The tiller of a pallet truck tilts on a 20 mm pin, and this arm links the pin to the head with the grips. Heights are above the pin. The yoke leaves 40.2 mm between its washers; 20 mm thick buffers, centred 30 mm from the arm's centre line at height 40, stop it at both ends of its 60° swing. An 8 mm peg for the return spring crosses it at 55, and two 4 mm leads enter at 70. The head rides on a 31.8 mm square slide that goes into the arm, with its lower end at 95, 145 or 195; a 5 mm plunger locks it, at 135 in the lowest setting, and a screw head 7 mm wide, at 160, limits the travel. Someone may pull with 500 N at the grips, up to 480 high. 300 a year.

A square tube does the work of arm and guide at once: the slide can't turn in it, and the leads run up inside. Precision tube of S355, 40 x 40 x 4 mm, fits the yoke with 0.1 mm a side. Its bore is broached to 32 mm, so the slide has 0.1 mm a side too.

A 500 N pull stresses it most when it comes sideways, at the pin, whose hole takes half of two walls: 500 N x 480 mm = 240 Nm, about 75 MPa, where S355 yields at 355. Fore and aft, the leads' hole is the worst spot: 500 N x 410 mm = 205 Nm, about 45 MPa.

The tube is sawn to 298 mm and ends 275 above the pin, so 80 mm of the slide stay inside at the highest setting. Three 5.2 mm holes, 50 apart, take the plunger. On the opposite face an 8 mm slot lets the screw's head travel exactly 100 mm. The leads get a 12 mm hole with room for a grommet, and a 5 mm cross hole pins the arm to its shaft.

The model, in FreeCAD:

```python
"""Tiller stem. Precision tube, EN 10305-5; its bore is broached to size for the slide."""

import FreeCAD as App
import Part
from FreeCAD import Vector

X = Vector(1, 0, 0)
Y = Vector(0, 1, 0)
DOWEL_SEAT = 7.97
GROMMET_HOLES = (12, 22)

PIN_D = 20
ROLL_PIN = 5
PEG_Z = 55
STEM = 40
STEM_WALL = 4
STEM_R = 6
STEM_Z = (-23, 275)
STEM_WAY_Z = 70
SLIDE_STOP_Z = 160
HEIGHT_SETTINGS = (0, 50, 100)
PLUNGER_Z = 135
PLUNGER_PIN = 5


def rounded_bar(width, radius):
    """A square bar over the stem's length, with its long edges rounded."""
    length = STEM_Z[1] - STEM_Z[0]
    bar = Part.makeBox(width, width, length, Vector(-width / 2, -width / 2, STEM_Z[0]))
    return bar.makeFillet(radius, [e for e in bar.Edges if abs(e.Length - length) < 1e-6])


def slot(low, high, r, depth):
    """An upright slot from the YZ plane along X, between two end centres."""
    outline = Part.Wire([
        Part.Arc(Vector(0, -r, low), Vector(0, 0, low - r), Vector(0, r, low)).toShape(),
        Part.LineSegment(Vector(0, r, low), Vector(0, r, high)).toShape(),
        Part.Arc(Vector(0, r, high), Vector(0, 0, high + r), Vector(0, -r, high)).toShape(),
        Part.LineSegment(Vector(0, -r, high), Vector(0, -r, low)).toShape(),
    ])
    return Part.Face(outline).extrude(X * depth)


def barrel(point, way, d, length):
    return Part.makeCylinder(d / 2, length, Vector(*point), way)


STOP_SLOT = slot(SLIDE_STOP_Z + 0.5, SLIDE_STOP_Z + HEIGHT_SETTINGS[-1] - 0.5, 4, STEM)  # for the head of the slide's stop screw

stem = rounded_bar(STEM, STEM_R).cut(rounded_bar(STEM - 2 * STEM_WALL, STEM_R - STEM_WALL))
stem = stem.cut(barrel((0, -STEM, 0), Y, PIN_D, 2 * STEM))
stem = stem.cut(barrel((-STEM, 0, 0), X, ROLL_PIN, 2 * STEM))
stem = stem.cut(barrel((0, -STEM, PEG_Z), Y, DOWEL_SEAT, 2 * STEM))
stem = stem.cut(barrel((0, 0, STEM_WAY_Z), X, GROMMET_HOLES[0], STEM))
stem = stem.cut(STOP_SLOT)
for height in HEIGHT_SETTINGS:
    stem = stem.cut(barrel((0, 0, PLUNGER_Z + height), -X, PLUNGER_PIN + 0.2, STEM))

result = stem
Part.show(result)
```
